Twenty a year: the axle for a chain's idler sprocket, which also serves to tension the chain.

Measure along the axle from the chain's centreline. The sprocket has its own ball bearing, bore 20 mm, 18 mm wide. Loose spacers fill the space to two fixed plates, which stand from 24 to 30 mm on each side. Their slots are 20.6 mm high and let the axle move 40 mm along the chain.

Beyond the plates, at 42 mm each side, an M8 jack screw is threaded through the axle and pushes against the frame behind. A lock nut, 13 mm across flats, must seat squarely on the axle's outer side.

With the motor at its rated torque, both runs of the chain pull together with 3.2 kN. Starting can double that. The axle doesn't turn.

Bearing and slots both ask for a plain 20 mm pin. It is 110 mm long, which leaves 13 mm beyond each jack screw's axis.

The jack screws support it 84 mm apart, with the pull spread over the 18 mm bearing. The moment is 3,200 × 84 / 4 − 3,200 × 18 / 8 = 60 N m. On 785 mm³ that is 76 MPa, and about 150 MPa at starting. C45 carries this with a good margin and grinds well for the bearing's seat.

A nut can't seat on a round pin, so each end has a flat 24 mm long and 2 mm deep. It begins 31 mm from the middle, just outside the plates. The M8 threads go through at ±42 mm, square to the flats.

The pin is turned and chamfered, then milled and tapped, and ground last.

The model, in CadQuery:

```python
"""Idler axle. It lies along x; the jack screws' lock nuts bear on the flats."""

import cadquery as cq

IDLER_BORE = 20
AXLE_L = 110
AXLE_FLAT = 8
AXLE_FLAT_L = 24
JACK_Y = 42

axle = (
    cq.Workplane("YZ")
    .circle(IDLER_BORE / 2)
    .extrude(AXLE_L / 2, both=True)
    .faces("<X or >X")
    .edges()
    .chamfer(1)
)

flats = (
    cq.Workplane("XY", origin=(0, 0, AXLE_FLAT))
    .rarray(AXLE_L, 1, 2, 1)
    .box(2 * AXLE_FLAT_L, IDLER_BORE, IDLER_BORE, centered=(True, True, False))
)
axle = axle.cut(flats)

axle = (
    axle.copyWorkplane(cq.Workplane("XY", origin=(0, 0, IDLER_BORE / 2)))
    .rarray(2 * JACK_Y, 1, 2, 1)
    .hole(8)  # M8
)

result = axle
```
